The customer's gate is screwed to the tip of an actuator's rod. Design the piece at that tip.

From the rod's front face, forward positive: the rod is stainless tube, 13.97 mm outside, tapped M10 x 1 to 15 mm deep. When the rod is in, the actuator's nose reaches to +2.5 mm and its bore is 14.6 mm, so whatever sits there must go inside it. Ahead of the nose there is free room.

The gate's screw is M5 and wants 10 mm of thread. The piece is tightened to 5 N m with the rod wound out and clamped. With the rod in, fitters hold it with an ordinary spanner while they fix the gate. Push and pull are 80 N as a rule and 400 N at a hard stop; the gate has its own slide. Dry, dusty hall. Yearly need: 2,000.

The M5 thread and the spanner flats get used at every repair, so I choose nickel-plated free-cutting steel and not aluminium.

The head is 13.97 across, level with the rod, so it enters the nose with 0.3 all round. It is 11 long. Six flats 13 across cover its front 7 mm, from +4, so a spanner reaches them with the rod fully in.

The plug behind it has a 1.5 mm relief and 11 mm of M10 x 1, and stops short of the tapped hole's end, so the shoulder seats on the rod.

The M5 thread is 10 deep and countersunk. Its drill goes 13 deep to give the tap room, which carries it through the relief. There the section is a ring from 4.2 to 8.4, or 42 mm². Tightening pulls with about 2,500 N, so with the 400 N it bears 70 MPa. The piece is turned and tapped, then the flats are milled.

The model, in CadQuery:

```python
"""Rod end."""

import math
import cadquery as cq

EDGE = 0.3  # broken edge
FINE = 1  # pitch of the threads that join the pieces; five turns or more engage, and shear at under 20 MPa when tight
RELIEF_DROP = 1.6
SHORT_RELIEF_W = 1.5
FLANGE_D = 38
ROD_D, ROD_PLAY = 14, 0.03  # the rod's nominal diameter, and what comes off it
PLUG_THREAD, PLUG_L = 10, 12.5
ROD_END_L, ROD_END_AF, ROD_END_FLAT_L = 11, 13, 7
TIP_THREAD, TIP_PITCH, TIP_COUNTERSINK = 5, 0.8, 0.5
TIP_THREAD_L, TIP_DRILL_L, TIP_DRILL_ANGLE = 10, 13, 118


def flats(count, across, z0, z1, width=FLANGE_D):
    """What the spanner flats take off from z0 to z1; the first faces +x."""
    half = math.pi / count
    r = across / 2 / math.cos(half)
    corners = [(r * math.cos((2 * i + 1) * half), r * math.sin((2 * i + 1) * half)) for i in range(count)]
    return (
        cq.Workplane("XY", origin=(0, 0, z0))
        .circle(width / 2)
        .polyline(corners)
        .close()
        .extrude(z1 - z0)
    )


def thread_chamfer(pitch):
    """A male thread starts under its root."""
    return 0.7 * pitch


def tapping_size(d, pitch):
    return d - pitch


def cone_depth(d, angle):
    return d / 2 / math.tan(math.radians(angle / 2))


drill = tapping_size(TIP_THREAD, TIP_PITCH)
floor = ROD_END_L - TIP_DRILL_L

tip_drill = (
    cq.Workplane("XZ")
    .polyline(
        [
            (0, ROD_END_L),
            (drill / 2, ROD_END_L),
            (drill / 2, floor),
            (0, floor - cone_depth(drill, TIP_DRILL_ANGLE)),
        ]
    )
    .close()
    .revolve(360, (0, 0), (0, 1))
)

plug = (
    cq.Workplane("XY", origin=(0, 0, -PLUG_L))
    .circle(PLUG_THREAD / 2)
    .extrude(PLUG_L - SHORT_RELIEF_W)
    .faces("<Z")
    .chamfer(thread_chamfer(FINE))
    .faces(">Z")
    .workplane()
    .circle((PLUG_THREAD - RELIEF_DROP) / 2)
    .extrude(SHORT_RELIEF_W)
    .faces(">Z")
    .workplane()
    .circle((ROD_D - ROD_PLAY) / 2)
    .extrude(ROD_END_L)
    .faces(">Z")
    .chamfer(EDGE)
    .faces(">Z")
    .workplane()
    .cskHole(TIP_THREAD, TIP_THREAD + 2 * TIP_COUNTERSINK, 90, depth=TIP_THREAD_L)  # M5, for the load
    .cut(tip_drill)
    .cut(flats(6, ROD_END_AF, ROD_END_L - ROD_END_FLAT_L, ROD_END_L))
)

result = plug
```
